- Passes the turn of a small gear motor to a rotary oil valve whose axis may lie up to 0.5 mm off the motor's.
- Motor side: a hub, 8 mm across, with a ridge 2.48 mm wide and 1.3 mm high. A central shaft hole splits the ridge into two lugs, the shorter 2.5 mm long.
- Valve side: a solid ridge of the same width and height, also 8 mm long, which can be set at any angle to the first.
- The shoulders beside the two ridges face each other 4 mm apart.
- Peak torque 0.18 N m, at up to 550°/s over 120° of travel.
- The oil pushes the valve toward the motor with up to 50 N, and this part passes that thrust on.
- It runs dry of oil, in a closed cover. 1,000 a year.

An offset of 0.5 mm with little side load on the valve calls for a floating disc with crossed slots, an Oldham coupling. A rigid sleeve would press the valve against its bore. The disc passes on only its sliding friction: at a coefficient of 0.1, greased, some 5 N in each slot from the full thrust, and up to 7 N more from the peak torque. The two slots pull at right angles, so the valve feels 17 N at most.

The disc is 8 mm across, like its neighbours, and 4 mm thick, so it fills the gap and carries the 50 N on its flat faces. Each slot is 2.5 mm wide, which gives the ridge 0.02 mm of play. It is 1.5 mm deep, so the 1.3 mm ridge never touches its floor, and 1 mm of metal is left between the two slots.

At 0.18 N m the split ridge presses with about 33 N on each lug, over 2.5 × 1.3 mm: some 10 MPa. Phosphor bronze slides well on the steel ridges at that pressure if it is greased. No oil reaches it here, so its slots and faces get a smear of grease at assembly. The disc is turned from bar, and one slot is milled across each face.

The part in build123d (millimetres):

```python
"""Coupler disc. The middle of an Oldham coupling: the motor may stand 0.5 off the spool's axis."""

import math
from build123d import *

COUPLER_D = 8
COUPLER_T = 4
DOG = (2.5, 1.3)


def rounded_wire(points, close=True):
    """A path in the XY plane through (u, v) or (u, v, corner radius)."""
    corners, ends, edges = [Vector(p[0], p[1]) for p in points], [], []
    for k, (p, here) in enumerate(zip(points, corners)):
        if len(p) < 3 or not p[2]:
            ends.append((here, None, here))
            continue
        back, on = (corners[k - 1] - here).normalized(), (corners[(k + 1) % len(points)] - here).normalized()
        half = math.acos(back.dot(on)) / 2
        leg = p[2] / math.tan(half)
        ends.append((here + back * leg, here + (back + on).normalized() * (p[2] / math.sin(half) - p[2]), here + on * leg))
    for k, (first, middle, last) in enumerate(ends):
        if middle is not None:
            edges.append(Edge.make_three_point_arc(first, middle, last))
        following = ends[(k + 1) % len(ends)][0]
        if (close or k + 1 < len(ends)) and (following - last).length > 1e-6:
            edges.append(Edge.make_line(last, following))
    return Wire(edges)


def outline(points):
    return Face(rounded_wire(points))


def oblong(u0, u1, v0, v1, r=0):
    return [(u0, v0, r), (u1, v0, r), (u1, v1, r), (u0, v1, r)]


def prism(axis, points, start, stop, mode=Mode.ADD, at=Location()):
    """Extrudes an outline along an axis. Its points are (y, z) for X, (x, z) for Y and (x, y) for Z."""
    plane = {"X": Plane.YZ.offset(start), "Y": Plane.XZ.offset(-start), "Z": Plane.XY.offset(start)}[axis]
    return extrude(at * (plane * outline(points)), amount=stop - start, dir=way(at, AXES[axis]), mode=mode)


def peg(start, along, d, length, mode=Mode.ADD, at=Location()):
    return extrude(at * Face(Wire.make_circle(d / 2, Plane(start, z_dir=along))), amount=length, dir=way(at, along), mode=mode)


def spot(place, point=(0, 0, 0)):
    return tuple((place * Pos(*point)).position)


def way(place, direction):
    return tuple((Vector(spot(place, direction)) - place.position).normalized())


X = (1, 0, 0)
Y = (0, 1, 0)
Z = (0, 0, 1)
AXES = {"X": X, "Y": Y, "Z": Z}

width, depth = DOG[0], DOG[1] + 0.2
with BuildPart() as disc:
    peg((0, 0, 0), Z, COUPLER_D, COUPLER_T)
    prism("X", oblong(-width / 2, width / 2, COUPLER_T - depth, COUPLER_T), -COUPLER_D, COUPLER_D, Mode.SUBTRACT)
    prism("Y", oblong(-width / 2, width / 2, 0, depth), -COUPLER_D, COUPLER_D, Mode.SUBTRACT)

result = disc.part
```
